- Covers a row of LEDs in the painted panels of a warehouse vehicle and spreads their light.
- Shows through an opening 84 mm long and 19 high, whose ends run out to points 8 mm long, all measured to sharp corners; the corners have 3 mm radii, which leave 82.2 mm from tip to tip.
- The same lens must fit panels 2 mm and 3 mm thick and may not stand proud of either.
- Goes in from behind, onto two M3 weld studs 49 mm either side of the middle; each stud has a foot 4.5 mm across and 1 high.
- The LED board, 108 x 22 mm, goes on the same studs right behind it. Its LEDs stand up to 1.5 mm high.
- Knocks from pallets and boots; 5 to 40 °C.
- 1,600 a year.

At 1,600 a year one small mould pays, provided that it serves both panels. The raised face is therefore 2 mm high: flush in the thin panel and 1 mm deep in the thick one. It is 0.2 mm smaller than the opening all round, so it drops in through paint.

Behind it a flange of 110 x 24 x 2 mm lies against the panel and carries the studs' holes. These are 5 mm, which clears the studs' feet and lets the flange lie flat. The board then clamps the lens without screws of its own.

A hollow 2 mm deep in the back gives the LEDs their room. It follows the raised face 2 mm further in, and the front stays 2 mm thick, like the flange, so the part cools evenly.

Polycarbonate stands the knocks. The front is a flat plate, which in a clear grade would show the LEDs as separate dots, so the lens is moulded in a light-diffusing grade. That costs some of the light, and it blends only LEDs that stand close together. The tallest end 0.5 mm behind the front, and so 2.5 mm behind its outside; the board's designer is therefore asked to set them no more than 2.5 mm apart. The mould parts at the flange's face, and the gate is at the flange's end, where the panel hides it.

The model, in CadQuery:

```python
"""Lamp lens, of light-diffusing polycarbonate. Its raised face lies flush in a 2 mm panel and 1 deep in a 3 mm one; the LEDs stand in the hollow behind it."""

import math
import cadquery as cq

SKIN = 2
LAMP_LENGTH, LAMP_HEIGHT, LAMP_POINT, LAMP_STUD = 84, 19, 8, 49
LENS_SIZE = (110, 24)


def symmetric(half):
    """The points of a right half, followed by their mirror images."""
    return half + [(-x, y) for x, y in half[::-1]]


def lamp_outline(inset=0):
    x, y = LAMP_LENGTH / 2 - inset * math.hypot(1, 2 * LAMP_POINT / LAMP_HEIGHT), LAMP_HEIGHT / 2 - inset
    point = LAMP_POINT * 2 * y / LAMP_HEIGHT
    points = symmetric([(x - point, -y), (x, 0), (x - point, y)])
    return cq.Sketch().polygon(points + points[:1]).vertices().fillet(3 - inset).reset()


LENS_PLAY, LENS_HOLE = 0.2, 5

lens = (
    cq.Workplane("XY")
    .rect(*LENS_SIZE)
    .extrude(-SKIN)
    .edges("|Z")
    .fillet(3)
    .union(cq.Workplane("XY").placeSketch(lamp_outline(LENS_PLAY)).extrude(SKIN))
    .cut(cq.Workplane("XY").placeSketch(lamp_outline(LENS_PLAY + SKIN)).extrude(-SKIN))
    .pushPoints([(-LAMP_STUD, 0), (LAMP_STUD, 0)])
    .hole(LENS_HOLE)
)

result = lens
```
